Electronics on a field robot sit in two plastic boxes that hang with their open side down, and each needs a cover. The rim measures 150 × 130 mm outside, with 6 mm corners. M4 threaded inserts stand at ±69 and ±59 mm from the middle, on stops that hold a foam seal at 2 mm. In one box a vision computer gives off 10 W through a soft pad of 64 × 60 mm that touches the cover; the other makes little heat. Dust and rain must stay out to IP54, and mechanics open the boxes in the field. 24 covers a year.

Heat decides the material. A plastic cover would keep the 10 W under the pad, while aluminium spreads it over the whole face. Even so, if the cover alone sheds it, 10/(10 × 0.0195) = 51 K above the air is possible, so that box needs a test in summer.

One flat plate fits both boxes, which means one drawing and one spare. It is 3 mm thick, to stay flat on the seal between screws up to 138 mm apart. The outline follows the rim, corners included, so no edge sticks out to catch on things.

Four 4.5 mm holes match the inserts. The stops limit the squeeze on the foam, so the cover needs no groove or bent edge. Sheet 5052 is laser cut, tumbled to take off the burr that would cut the foam, and powder coated.

CAD program (build123d, mm):

```python
"""Box lid."""

from itertools import groupby
from build123d import *

Z = Vector(0, 0, 1)
UP = (Align.CENTER, Align.CENTER, Align.MIN)
CLEAR = {3: 3.4, 4: 4.5, 5: 5.5, 6: 6.6, 8: 9, 10: 11}  # ISO 273, medium
BOX_W = 150
BOX_D = 130
BOX_R = 6
LID_T = 3
BOX_CORNERS = [(x * (BOX_W / 2 - 6), y * (BOX_D / 2 - 6)) for x in (-1, 1) for y in (-1, 1)]


def facing(at, z, x=None):
    return Location(Plane(origin=Vector(at), x_dir=x, z_dir=Vector(z)))


def drill(holes):
    """Sinks the holes into the part that is being built."""
    for _, alike in groupby(holes, lambda h: {**h, "at": 0, "along": 0}):
        h, *more = alike
        d, places = h.get("ream", h["d"]), [facing(each["at"], each["along"]) for each in (h, *more)]
        with Locations(*places):
            Cylinder(d / 2, h["depth"], align=UP, mode=Mode.SUBTRACT)
            if "tap" in h:
                Cylinder(h["tap"] / 2, h["tap_depth"], align=UP, mode=Mode.SUBTRACT)
            if "countersink" in h:
                Cone(h["countersink"] / 2, 0, h["countersink"] / 2, align=UP, mode=Mode.SUBTRACT)
            if not h.get("flat"):
                with Locations((0, 0, h["depth"])):
                    Cone(d / 2, 0, 0.3 * d, align=UP, mode=Mode.SUBTRACT)


def rectangle(w, h, r, spots=(), d=0):
    """A blank with rounded corners, and holes of one size."""
    with BuildSketch() as blank:
        RectangleRounded(w, h, r) if r else Rectangle(w, h)
        if spots:
            with Locations(*spots):
                Circle(d / 2, mode=Mode.SUBTRACT)
    return blank.sketch


def box_lid_blank():
    return rectangle(BOX_W, BOX_D, BOX_R, BOX_CORNERS, CLEAR[4])


blank = box_lid_blank()
t = LID_T
holes = ()

with BuildPart() as piece:
    extrude(blank, amount=t, dir=Z)
    drill(holes)

result = piece.part
```
